The last gear of a robot's shoulder turns the joint with up to 1,400 N m. It bolts to the inner ring of a crossed roller bearing: 90 mm bore, twelve M8 threads on a 112 mm circle. That ring's face is zero.

The pinion has 17 teeth of module 2.5, at 146.25 mm centre distance, and reaches to 36.7 mm. A thin anti-backlash wheel with a 130 mm bore turns on this part between 0 and 6 mm. Six springs, 10 mm in diameter and 22 mm long under load (27 mm free), push with 230 N each on its 6 mm pins at 104 mm radius. The pins reach 10 mm into this part, and a seventh limits the turn.

Outside 81 mm radius, another wheel passes at 37 mm. A 50 × 68 × 8 mm shaft seal for a central tube must find a seat. Oil bath; 80 a year; flanks cannot be ground.

From centre distance and pinion follow 100 teeth, on a 250 mm pitch circle. They run from 6 to 36 mm, which leaves 1 mm under the passing wheel. At peak, with the springs' 144 N m on top, the tooth force is 1,544 / 0.125 = 12.4 kN, and the root sees about 12,400 / (30 × 2.5 × 0.45) = 370 MPa. Case-hardened 16MnCr5 bears that.

A 90 mm pilot centres the wheel in the bearing. Twelve M8 screws at 25 kN each carry 12 × 25 × 0.15 × 56 = 2,520 N m by friction alone.

Below the teeth a 129.96 mm boss is the thin wheel's seat. A 190 mm dish in the upper face saves weight but leaves a full rim. The six spring pockets lie in that rim, 10.5 mm deep and 34 mm long, so a spring goes in unloaded beside its pin. A 6.5 mm hole takes the limiting pin, and a 68 mm recess takes the seal. The blank is turned, milled and drilled before hobbing, then hardened, and its seats are ground.

CAD program (CadQuery, mm):

```python
"""Main wheel. The bearing ring's face, which is zero in the brief, lies at z = 5 here."""

import math
import cadquery as cq


def polar(radius, angle):
    return (radius * math.cos(math.radians(angle)), radius * math.sin(math.radians(angle)))


LEAD_IN = 0.5  # chamfer on shaft ends, spigots and seats
SLIP = 0.04  # a spigot in its seat
CLEARANCE = {3: 3.4, 4: 4.5, 5: 5.5, 6: 6.6, 8: 9, 10: 11, 16: 17.5}
STAGES = {"first": (1.25, 18, 81), "second": (1.5, 17, 85), "third": (2.5, 17, 100)}  # module, pinion, wheel
BACKLASH = {1.25: 0.04, 1.5: 0.05, 2.5: 0.08}  # off each tooth, by module. The teeth are hobbed and hardened, not ground
SCISSORS = {"third": (5, 104, 6, -1), "second": (4, 42, 3, 1)}  # thickness; radius and number of the springs; the way they turn it, which leaves the arm's weight to the wide wheels
SCISSOR_SPRING = {"outer": 10, "wire": 2, "active_coils": 7, "fitted_length": 22, "free_length": 27}
SCISSOR_PIN = (6, 14)
SCISSOR_LIMIT = 6.5
SPRING_POCKET = (10.4, 34, 10.5)
RING = (90, 210, 25)
RING_LOW = -20
RING_INNER_PCD = 112
HUB_D = 130
WHEEL_FACE = (11, 41)
WHEEL_WEB = 19
WHEEL_DISH = 190


def gear(module, count, low, high):
    """A 20 degree involute gear, with a tooth on +x; its tips run on past the blank."""
    pitch = module * count / 2
    base, tip, root = pitch * math.cos(math.radians(20)), pitch + 1.15 * module, pitch - 1.25 * module
    middle_r = (root + tip) / 2

    def involute(r):
        return math.tan(math.acos(base / r)) - math.acos(base / r)

    def half(r):
        return math.degrees((math.pi / 2 * module - BACKLASH[module]) / 2 / pitch + involute(pitch) - involute(r))

    outline = cq.Workplane("XY", origin=(0, 0, low)).moveTo(*polar(root, -half(root)))
    for k in range(count):
        middle = 360 * k / count
        if k > 0:
            outline = outline.lineTo(*polar(root, middle - half(root)))
        outline = (
            outline
            .threePointArc(polar(middle_r, middle - half(middle_r)), polar(tip, middle - half(tip)))
            .lineTo(*polar(tip, middle + half(tip)))
            .threePointArc(polar(middle_r, middle + half(middle_r)), polar(root, middle + half(root)))
        )
    return outline.close().extrude(high - low)


module, _, count = STAGES["third"]
face, (low, high), tip = RING_LOW + RING[2], WHEEL_FACE, module * (count + 2)
web, boss = face + WHEEL_WEB, HUB_D - SLIP

# Half the section of the blank, from (diameter, z) points
points = [
    (54, face - 6), (RING[0] - SLIP, face - 6), (RING[0] - SLIP, face), (boss, face),
    (boss, low), (tip, low), (tip, high), (WHEEL_DISH, high),
    (WHEEL_DISH, web), (68, web), (68, web - 8), (54, web - 8),
]
inner_corners = [(RING[0] - SLIP, face), (boss, low), (WHEEL_DISH, web), (68, web - 8)]
wheel = (
    cq.Workplane("XZ")
    .polyline([(d / 2, z) for d, z in points])
    .close()
    .revolve(360, (0, 0), (0, 1))
    .edges("%CIRCLE")
    .filter(lambda e: all(math.dist((2 * e.radius(), e.Center().z), c) > 0.01 for c in inner_corners))
    .chamfer(LEAD_IN)
)

# Hub screws
wheel = wheel.cut(
    cq.Workplane("XY")
    .polarArray(RING_INNER_PCD / 2, 0, 360, 12)
    .circle(CLEARANCE[8] / 2)
    .extrude(web)
)

# Each spring pocket ends in a cross cut, which leaves the spring a flat seat, and is long enough to take it unloaded
_, radius, springs, _ = SCISSORS["third"]
width, length, depth = SPRING_POCKET
end, r = SCISSOR_PIN[0] / 2 + SCISSOR_SPRING["fitted_length"], width / 2
pocket = (
    cq.Workplane("XY", origin=(radius, 0, low))
    .moveTo(-r, end - length + r)
    .threePointArc((0, end - length), (r, end - length + r))
    .lineTo(r, end - 6.2)
    .threePointArc((r + 3.1, end - 3.1), (r, end))
    .lineTo(-r, end)
    .threePointArc((-r - 3.1, end - 3.1), (-r, end - 6.2))
    .close()
    .extrude(depth)
)
for k in range(springs):
    wheel = wheel.cut(pocket.rotate((0, 0, 0), (0, 0, 1), 360 * k / springs))

# The limit hole, midway between two springs
wheel = wheel.cut(
    cq.Workplane("XY", origin=(0, 0, low))
    .pushPoints([polar(radius, 180 / springs)])
    .circle(SCISSOR_LIMIT / 2)
    .extrude(depth)
)

# Teeth
wheel = wheel.intersect(gear(module, count, face - 7, high + 1))

result = wheel
```
